- Holds a ukulele's four strings on its soundboard and passes their vibration on.
- Datum: the saddle line on the soundboard, at the centre line.
- Strings have plain ends, 0.7 to 0.85 mm thick, 15 mm apart. They leave toward the neck from 10.4 mm above the soundboard and pull 270 N in total, for years.
- They rest on a separate saddle, 3.03 mm thick and 61.8 mm long with round ends, which must be removable for adjusting its height.
- The soundboard is spruce, 2 mm thick, and backed by a plate 150 mm long. That plate reaches 8 mm ahead of the datum and 22 mm behind it; stay within it.
- Two 1.5 mm pins stand 2 mm out of the soundboard at x ±25 on the saddle line, to hold position during gluing.
- Players change strings without tools. Keep it light.
- 3,000 a year.

Glue alone can hold this load. A face 112 × 25 mm sees 270 / 2800 = 0.1 MPa of shear. The height of the strings adds peel at the rear edge: 270 × 10.4 / 11,700 = 0.24 MPa.

Plain-ended strings are tied. Each goes through a 1.5 mm hole in a 10 mm wide tie block, loops back over it and locks under its own pull. The holes are 4.4 mm up, so the strings, lifted a little by their own loops, climb 5.2 mm over the last 6.9 mm to the saddle and press it down at about 37°. The tie block's top edges are broken, to spare the strings.

The saddle's slot is 4.5 mm deep with 4 mm of wood in front, the way the saddle leans. It is 3 mm wide, 0.03 mm less than the saddle: a push fit, from which fingers pull it. The pin holes open into its floor, where the saddle hides them.

Only the middle 60 mm is 7 mm high. The wings are 3.2 mm at most and thin out to the edges, which saves weight. Rosewood is hard enough for the holes and slot; it is routed, then drilled from behind.

CAD program (FreeCAD, mm):

```python
"""Bridge. The origin is the middle of its glue face, 7 mm behind the saddle line; y points toward the neck, z out of the soundboard."""

import math

import FreeCAD as App
import Part
from FreeCAD import Vector

PIN_HOLE_D = 1.55
BRIDGE_L, BRIDGE_W, BRIDGE_H = 112, 25, 7
SADDLE_Y = 7
WING_H, WING_EDGE_H, WING_TIP_H, WING_BEVEL_L, COVE_R = 3.2, 1.5, 1, 6.5, 4
TIE_L, TIE_W, TIE_HOLE_D, TIE_HOLE_Z = 60, 10, 1.5, 4.4
GROOVE_W, GROOVE_Z, MOUND_CHAMFER, TIE_CHAMFER = 6, 3.4, 1.5, 0.4
SADDLE_L = 62
SADDLE_T = 3
SADDLE_FOOT = 2.5
BRIDGE_PIN_X = 25  # under the saddle
GAUGES = (0.85, 0.7, 0.85, 0.7)
BRIDGE_PITCH = 15
WING_R = ((BRIDGE_W / 2) ** 2 + (WING_H - WING_EDGE_H) ** 2) / (2 * (WING_H - WING_EDGE_H))

X, Y, Z = Vector(1, 0, 0), Vector(0, 1, 0), Vector(0, 0, 1)


def string_x(pitch):
    return [(k - 1.5) * pitch for k in range(len(GAUGES))]


def polygon_face(points):
    return Part.Face(Part.makePolygon(points + points[:1]))


BRIDGE_PINS = [(way * BRIDGE_PIN_X, SADDLE_Y) for way in (-1, 1)]

edge, tie, tip = BRIDGE_W / 2, TIE_W - BRIDGE_W / 2, BRIDGE_L / 2

# tie block, groove and saddle mound
profile = [
    (-edge, 0), (edge, 0), (edge, BRIDGE_H - MOUND_CHAMFER), (edge - MOUND_CHAMFER, BRIDGE_H),
    (tie + GROOVE_W, BRIDGE_H), (tie + GROOVE_W, GROOVE_Z), (tie, GROOVE_Z),
    (tie, BRIDGE_H - TIE_CHAMFER), (tie - TIE_CHAMFER, BRIDGE_H),  # spares the strings
    (-edge + TIE_CHAMFER, BRIDGE_H), (-edge, BRIDGE_H - TIE_CHAMFER),
]
bridge = polygon_face([Vector(-tip, y, z) for y, z in profile]).extrude(X * BRIDGE_L)

# arched wing, coved into the middle
cove_start = Vector(TIE_L / 2, 0, WING_H + COVE_R)
cove_end = Vector(TIE_L / 2 + COVE_R, 0, WING_H)
cove_mid = Vector(
    TIE_L / 2 + COVE_R * (1 - math.sqrt(0.5)), 0, WING_H + COVE_R * (1 - math.sqrt(0.5))
)
outline = Part.makePolygon([
    cove_end,
    Vector(TIE_L / 2 + tip, 0, WING_H),
    Vector(TIE_L / 2 + tip, 0, WING_H + BRIDGE_W),
    Vector(TIE_L / 2, 0, WING_H + BRIDGE_W),
    cove_start,
])
cove = Part.Arc(cove_start, cove_mid, cove_end).toShape()
wing_axis = Vector(0, 0, WING_H - WING_R)
wing = Part.Face(Part.Wire(outline.Edges + [cove]))
wing.rotate(wing_axis, X, -90)  # half a turn over the top, from side to side
wing = wing.revolve(wing_axis, X, 180)

# the slope runs on above the wing
bevel = polygon_face([
    Vector(tip, -edge, WING_TIP_H),
    Vector(tip, -edge, 2 * WING_H - WING_TIP_H),
    Vector(tip - 2 * WING_BEVEL_L, -edge, 2 * WING_H - WING_TIP_H),
]).extrude(Y * BRIDGE_W)

for tool in (wing, bevel):
    bridge = bridge.cut(tool).cut(tool.mirror(Vector(0, 0, 0), X))

r = SADDLE_T / 2
end = SADDLE_L / 2 - r
front, back = SADDLE_Y - r, SADDLE_Y + r
saddle_slot = Part.Face(Part.Wire([
    Part.LineSegment(Vector(-end, front, SADDLE_FOOT), Vector(end, front, SADDLE_FOOT)).toShape(),
    Part.Arc(
        Vector(end, front, SADDLE_FOOT),
        Vector(end + r, SADDLE_Y, SADDLE_FOOT),
        Vector(end, back, SADDLE_FOOT),
    ).toShape(),
    Part.LineSegment(Vector(end, back, SADDLE_FOOT), Vector(-end, back, SADDLE_FOOT)).toShape(),
    Part.Arc(
        Vector(-end, back, SADDLE_FOOT),
        Vector(-end - r, SADDLE_Y, SADDLE_FOOT),
        Vector(-end, front, SADDLE_FOOT),
    ).toShape(),
])).extrude(Z * BRIDGE_H)
pin_holes = [Part.makeCylinder(PIN_HOLE_D / 2, BRIDGE_H, Vector(x, y, 0)) for x, y in BRIDGE_PINS]
tie_holes = [
    Part.makeCylinder(TIE_HOLE_D / 2, TIE_W, Vector(x, -edge, TIE_HOLE_Z), Y)
    for x in string_x(BRIDGE_PITCH)
]

result = bridge.cut(saddle_slot)
for hole in pin_holes + tie_holes:
    result = result.cut(hole)
Part.show(result)
```
